A laboratory needs 500,000 single-use bodies a year, each holding 96 samples of 2.0 mL in square wells that are closed by film or by mat plugs reaching 4 mm down, and each autoclaved empty at 121 °C. Measured from the base plane and the left and back edges of a 127.76 x 85.48 mm footprint, the nest takes a flange 2.41 mm high and at least 1.27 mm wide, the gripper needs all above it within 124.5 x 82.3 mm, pipettes descend at 9 mm pitch from a first well 14.38 mm from the left and 11.24 mm from the back, the wells' undersides stay at least 1 mm up, and racks allow 46 mm of height. Full bodies weigh about 300 g, stack on one another under film, and are spun at 4,000 g on a flat carrier, which loads the base with 11.7 kN.

The 11.7 kN spin load and the 9 mm pitch decide the shape. I mould the body in one piece from medical polypropylene, which stands 121 °C unloaded.

- **Wells:** 8.2 mm mouths leave 0.8 mm walls. At 39.4 mm deep each well holds 2.34 mL, so 2.0 mL stands 5.1 mm down, clear of the plugs. V floors gather the last liquid under the tip, and their undersides stay 1.2 mm up.
- **Load path:** the wells hang from a 1 mm deck. Eleven ribs a side and three an end carry them to a skirt 1.3 to 1.5 mm thick. Skirt and ribs offer about 610 mm² above the flange, so the mean stress is 19 MPa against a yield near 30 MPa. Sag at full speed needs testing.
- **Top:** a grid 0.9 mm above the deck takes the seal and keeps the next body in place by its ribs, with about 0.3 mm of play at each end and 2.2 mm at each side.
- **Moulding:** 0.5° of draft frees the wells and skirt in a straight pull.

The part in CadQuery (millimetres):

```python
"""Plate. The origin is the centre of the footprint on the base plane; left is -X, back is +Y and up is +Z."""

from math import atan, degrees, radians, sqrt, tan
import cadquery as cq

HEIGHT = 41.5
DRAFT = 0.5
WALL = 1.0  # deck and ledge
SIDE_WALL, END_WALL = 1.5, 1.3  # the skirt, which runs straight down to the base plane and bears the load of a spin
EDGE_R = 0.3
BASE_L, BASE_W, BASE_R = 127.76, 85.48, 3.18
FLANGE_H = 2.41
DECK_L, DECK_W, DECK_R = 123.8, 81.6, 1.5
GRID_H = 0.9  # the sealing grid stands above the deck
HOLLOW_R = 0.5  # corners within the skirt
NOTCH, LEDGE_Z = 6.5, 30.5
COLUMNS, ROWS, PITCH = 12, 8, 9
MOUTH, MOUTH_R = 8.2, 0.5
BORDER, BLOCK_R = 1.3, 0.8  # outer wall of the well block
V_SLOPE, BLEND_SLOPE = 30, 40  # the V and the square-to-round transition above it, inside and outside
V_RIM_D, V_TIP_D = 7.2, 0.8  # round top and blunt tip of the V
CONE_RIM_D, CONE_TIP_D = 8, 2  # the same outside; the flat tips land on a carrier if the block sags
CONE_TIP_Z, FLOOR = 1.2, 0.9  # underside of the tips, and their thickness
RIB_ROOT, RIB_CROWN_Z = 1.8, 6.5
SIDE_TIP, SIDE_TIP_Z = 0.4, 0.6
END_RIBS, END_RIB_PITCH = 3, 3 * PITCH
END_FOOT = 0.8  # their thickness at the base plane
ARCH_R, ARCH_TOE = 7, 59.5
STACK_L = 111  # between the toes of the middle end ribs, which stand round the grid of the body below
MARK_DEPTH = 0.1
SIDE_MARK_D, SIDE_MARK_Y = 2.1, 39  # the rear row mirrors the front one
END_MARK_D, END_MARK_X = 2.5, 58
RING_D = 3
RINGS = [(-END_MARK_X, y) for y in (-9, 9)] + [(END_MARK_X, y) for y in (-34, -14, 34)]
WELLS_L = (COLUMNS - 1) * PITCH + MOUTH
WELLS_W = (ROWS - 1) * PITCH + MOUTH
DECK_Z = HEIGHT - GRID_H
CEILING_Z = DECK_Z - WALL


def rise(run, angle):
    return run * tan(radians(angle))


def rounded(length, width, radius):
    return cq.Sketch().rect(length, width).vertices().fillet(radius)


def arrayed(part, columns, rows):
    """Copies of the part at the pitch of the wells."""
    shape = part.val()
    return cq.Workplane().rarray(PITCH, PITCH, columns, rows).eachpoint(lambda loc: shape.moved(loc))


def body(length, width, radius, bottom, inset=0):
    """The skirt's outside with its notch and ledge or, inset under deck and ledge, the hollow within it."""
    ledge, top = LEDGE_Z - inset, DECK_Z - inset

    # The sizes hold at the deck; the draft widens the outlines below it
    grow = rise(DECK_Z - bottom, DRAFT)
    lower = (
        cq.Workplane(origin=(0, 0, bottom))
        .placeSketch(rounded(length + 2 * grow, width + 2 * grow, radius + grow))
        .extrude(ledge - bottom, taper=DRAFT)
    )

    grow = rise(DECK_Z - ledge, DRAFT)
    x, y = length / 2 + grow, width / 2 + grow
    notch = NOTCH - inset + (2 - sqrt(2)) * grow
    notched = (
        cq.Sketch()
        .polygon([(notch - x, -y), (x, -y), (x, y), (-x, y), (-x, notch - y), (notch - x, -y)])
        .vertices()
        .fillet(radius + grow)
    )
    upper = cq.Workplane(origin=(0, 0, ledge)).placeSketch(notched).extrude(top - ledge, taper=DRAFT)
    return lower.union(upper).faces(">Z").edges().fillet(EDGE_R)


def v_bottom(tip_z, tip_d, rim_d):
    """A round body as tall as the plate that ends below in a blunt V, and flares past the well's corners."""
    rim_r, rim_z = rim_d / 2, tip_z + rise((rim_d - tip_d) / 2, V_SLOPE)
    top_r = 0.85 * PITCH
    return (
        cq.Workplane("XZ")
        .polyline([(0, tip_z), (tip_d / 2, tip_z), (rim_r, rim_z), (top_r, rim_z + rise(top_r - rim_r, BLEND_SLOPE)),
                   (top_r, HEIGHT), (0, HEIGHT)])
        .close()
        .revolve(360, (0, 0, 0), (0, 1, 0))
    )


def well():
    """The room inside one well: a drafted square shaft that blends into a round V."""
    return (
        cq.Workplane(origin=(0, 0, HEIGHT))
        .rect(MOUTH, MOUTH)
        .extrude(-HEIGHT, taper=DRAFT)
        .edges("not(<Z or >Z)")
        .fillet(MOUTH_R)
        .intersect(v_bottom(CONE_TIP_Z + FLOOR, V_TIP_D, V_RIM_D))
    )


def well_block():
    """The outside of the wells: one block with a cone under each well, and the raised sealing grid."""
    outline = rounded(WELLS_L + 2 * BORDER, WELLS_W + 2 * BORDER, BLOCK_R)
    cone = v_bottom(CONE_TIP_Z, CONE_TIP_D, CONE_RIM_D)
    deck = cq.Workplane(origin=(0, 0, DECK_Z))
    return (
        cq.Workplane()
        .union(arrayed(cone, COLUMNS, ROWS))
        .intersect(deck.placeSketch(outline).extrude(-DECK_Z, taper=DRAFT))
        .union(cq.Workplane(origin=(0, 0, DECK_Z)).placeSketch(outline).extrude(GRID_H, taper=DRAFT))
    )


def rib(start, end, toe, foot_w, foot_z=0, arched=False):
    """A tapered web along x, from within the block's wall to within the skirt; its foot begins at the toe."""
    crown, foot = (start, RIB_CROWN_Z), (toe, foot_z)
    taper = degrees(atan((RIB_ROOT - foot_w) / 2 / (CEILING_Z - foot_z)))
    web = (
        cq.Workplane(origin=((start + end) / 2, 0, CEILING_Z))
        .rect(end - start, RIB_ROOT)
        .extrude(foot_z - CEILING_Z, taper=taper)
    )
    opening = cq.Workplane("XZ").moveTo(*crown)
    if arched:
        opening = opening.radiusArc(foot, ARCH_R)
    else:
        opening = opening.lineTo(*foot)
    return web.cut(opening.lineTo(start, foot_z).close().extrude(RIB_ROOT, both=True))


skirt_inside = DECK_W / 2 - SIDE_WALL + rise(DECK_Z - SIDE_TIP_Z, DRAFT)
side_rib = rib(WELLS_W / 2, DECK_W / 2 - EDGE_R, skirt_inside - SIDE_TIP, SIDE_TIP, SIDE_TIP_Z)
end_rib = rib(WELLS_L / 2, DECK_L / 2 - EDGE_R, STACK_L / 2, END_FOOT)
arched_rib = rib(WELLS_L / 2, DECK_L / 2 - EDGE_R, ARCH_TOE, END_FOOT, arched=True)
block, room = well_block(), well()

# Flange, skirt and deck, hollow from below
plate = (
    cq.Workplane()
    .placeSketch(rounded(BASE_L, BASE_W, BASE_R))
    .extrude(FLANGE_H, taper=DRAFT)
    .faces(">Z")
    .edges()
    .fillet(EDGE_R)
    .union(body(DECK_L, DECK_W, DECK_R, FLANGE_H))
    .cut(body(DECK_L - 2 * END_WALL, DECK_W - 2 * SIDE_WALL, HOLLOW_R, 0, inset=WALL))
)

# Ejector marks, kept off the sealing grid
plate = (
    plate.copyWorkplane(cq.Workplane(origin=(0, 0, DECK_Z)))
    .rarray(2 * PITCH, 2 * SIDE_MARK_Y, COLUMNS // 2, 2)
    .circle(SIDE_MARK_D / 2)
    .cutBlind(-MARK_DEPTH)
    .rarray(2 * END_MARK_X, END_RIB_PITCH, 2, END_RIBS)
    .circle(END_MARK_D / 2)
    .cutBlind(-MARK_DEPTH)
    .pushPoints(RINGS)
    .circle(RING_D / 2)
    .cutBlind(-MARK_DEPTH)
)

# Ribs
side_ribs = side_rib.rotate((0, 0, 0), (0, 0, 1), 90).mirror("XZ", union=True)
end_ribs = end_rib.mirror("YZ", union=True)
arched_ribs = arched_rib.translate((0, END_RIB_PITCH, 0)).mirror("YZ", union=True).mirror("XZ", union=True)
plate = plate.union(arrayed(side_ribs, COLUMNS - 1, 1)).union(end_ribs).union(arched_ribs)

# Wells
plate = plate.union(block).cut(arrayed(room, COLUMNS, ROWS))

result = plate
```
